The shaft carries a servo motor's rotor, a pinion in front and an encoder behind. Distances are from the mounting face, positive rearward.

- −40 to 0: standard end 19 k6 with an M6 centre thread. It needs no key: the pinion's sleeve, at −21 to −7, is clamped on it and holds by friction.
- 2.5 to 9.5: lip seal for 25.
- 12 to 27: ball bearing, bore 25, to be fixed both ways.
- 40 to 159: rotor core, bore 32, pressed on from the front.
- 36 to 40 and 159 to 163: balance rings, bore 31.98.
- 207 to 221: ball bearing, bore 20, pressed on from behind.
- 230 to 246: encoder, bore 12, held by a central M5 screw at the shaft's end.

The pinion pushes sideways with 580 N at −40, and the peak torque is 15 N m, reversing, at up to 6,000 rpm. Make 3,000 a year.

Every seat is round and the diameters fall to both ends from one collar, so it is turned from C45 bar and ground on the seats of pinion, bearings and encoder. C45 can also be hardened under the seal's lip.

The collar, 37 across at 163, stops the rear balance ring and the core behind which it sits. The core's seat is 32.05, for a press fit, with a gentle lead from 31.5 in front. That 31.5 step is also the front bearing's shoulder; a circlip groove at 12 locks the ring from the other side. The bearing seats are 0.01 over size.

Reliefs 2 wide and 0.3 deep let the grinding wheel run out. The one behind the shaft end is the weakest section, 18.4 across: 580 N × 40 mm bends it with 38 MPa and the 15 N m twist it with 12 MPa, which together act like 43 MPa. Even tripled by the relief's sharp corners that is 130 MPa, and C45 stands about 250 MPa when reversing.

CAD program (CadQuery, mm):

```python
"""Shaft."""

import math
import cadquery as cq

LEAD_IN = 0.5
PITCH = {2.5: 0.45, 3: 0.5, 4: 0.7, 5: 0.8, 6: 1}
FLANGE_T = 10
FRONT_BEARING = (25, 52, 15)
FRONT_BEARING_Z = 12
SHAFT_CLIP_GROOVE = 23.9
SHAFT_CLIP_SLOT = 1.3
HOUSING_L = 204
HOUSING_END = FLANGE_T + HOUSING_L
SHEET, SHEETS, STACK_Z = 0.35, 340, 40  # the stator's sheets: the rotor core starts where their stack does and is as long
STACK_L = round(SHEET * SHEETS)
CORE_BORE = 32
CORE_FIT = 0.05
BALANCE_T = 4
SHAFT_END_D, SHAFT_END_L = 19, 40  # DIN 748 shaft end 19 k6 x 40, with a DIN 332 centre thread M6
BEARING_FIT = 0.01
SHOULDER_D, COLLAR_D, COLLAR_L, TAIL_D = 31.5, 37, 6, 27
STUB_D, STUB_Z, STUB_END = 12, 223, 246
RELIEF_W, RELIEF_DEPTH = 2, 0.3
END_THREAD, STUB_THREAD, CENTRE_SINK = 16, 14, 1.5
REAR_BEARING = (20, 47, 14)
REAR_BEARING_Z = -7


def lean(depth, angle):
    return depth * math.tan(math.radians(angle))


def turned(profile):
    """A solid of revolution about Z, from its diameters and heights."""
    return cq.Workplane("XZ").polyline([(d / 2, z) for d, z in profile]).close().revolve(360, (0, 0), (0, 1))


def ring(outer, inner, z0, z1):
    return cq.Workplane("XY", origin=(0, 0, z0)).circle(outer / 2).circle(inner / 2).extrude(z1 - z0)


def drill_depth(size, thread):
    """Depth of the tap drill's full diameter under a thread of that length."""
    return thread + 2 * PITCH[size]


def tapped_hole(size, thread):
    """A blind thread below z = 0, at its major diameter, with its centre sink and the tap drill's hole beyond it."""
    drill, depth = size - PITCH[size], drill_depth(size, thread)
    return turned([
        (0, 0), (size + CENTRE_SINK, 0), (size, -lean(CENTRE_SINK / 2, 60)), (size, -thread),
        (drill, -thread), (drill, -depth), (0, -depth - lean(drill / 2, 20)),
    ])


FRONT_BEARING_END = FRONT_BEARING_Z + FRONT_BEARING[2]
CORE_SEAT_D = CORE_BORE + CORE_FIT
COLLAR_Z = STACK_Z + STACK_L + BALANCE_T
REAR_SHOULDER = HOUSING_END + REAR_BEARING_Z
END_JOURNAL, FRONT_JOURNAL, REAR_JOURNAL = [d + BEARING_FIT for d in (SHAFT_END_D, FRONT_BEARING[0], REAR_BEARING[0])]
STUB_FIT_D = STUB_D - 0.02
SHAFT_RELIEFS = [(SHAFT_END_D, -RELIEF_W), (FRONT_BEARING[0], FRONT_BEARING_END - RELIEF_W), (REAR_BEARING[0], REAR_SHOULDER), (STUB_D, STUB_Z)]


def step_up(diameter, z, way, size=LEAD_IN):
    return [(diameter - 2 * size, z), (diameter, z + way * size)]


def shaft_front():
    """From the pinion's end to the collar."""
    lead = STACK_Z - BALANCE_T - 1
    return [
        *step_up(END_JOURNAL, -SHAFT_END_L, 1, 1), (END_JOURNAL, 0),
        (FRONT_JOURNAL - 2.5, 0), (FRONT_JOURNAL, 2.7), (FRONT_JOURNAL, FRONT_BEARING_END),
        *step_up(SHOULDER_D, FRONT_BEARING_END, 1), (SHOULDER_D, lead - 2),
        (CORE_SEAT_D, lead), (CORE_SEAT_D, COLLAR_Z),
        *step_up(COLLAR_D, COLLAR_Z, 1), (COLLAR_D, COLLAR_Z + COLLAR_L),
    ]


def shaft_rear():
    """From the encoder's end to the collar."""
    return [
        *step_up(STUB_FIT_D, STUB_END, -1), (STUB_FIT_D, STUB_Z),
        *step_up(REAR_JOURNAL, STUB_Z, -1, 1), (REAR_JOURNAL, REAR_SHOULDER),
        *step_up(TAIL_D, REAR_SHOULDER, -1), (TAIL_D, COLLAR_Z + COLLAR_L + 4.5),
    ]


shaft = turned([(0, -SHAFT_END_L), *shaft_front(), *reversed(shaft_rear()), (0, STUB_END)])
for diameter, z in SHAFT_RELIEFS:
    shaft = shaft.cut(ring(diameter + 1, diameter - 2 * RELIEF_DEPTH, z, z + RELIEF_W))
shaft = shaft.cut(ring(SHOULDER_D, SHAFT_CLIP_GROOVE, FRONT_BEARING_Z - SHAFT_CLIP_SLOT, FRONT_BEARING_Z))
shaft = shaft.cut(tapped_hole(6, END_THREAD).rotate((0, 0, 0), (1, 0, 0), 180).translate((0, 0, -SHAFT_END_L)))
shaft = shaft.cut(tapped_hole(5, STUB_THREAD).translate((0, 0, STUB_END)))

result = shaft
```
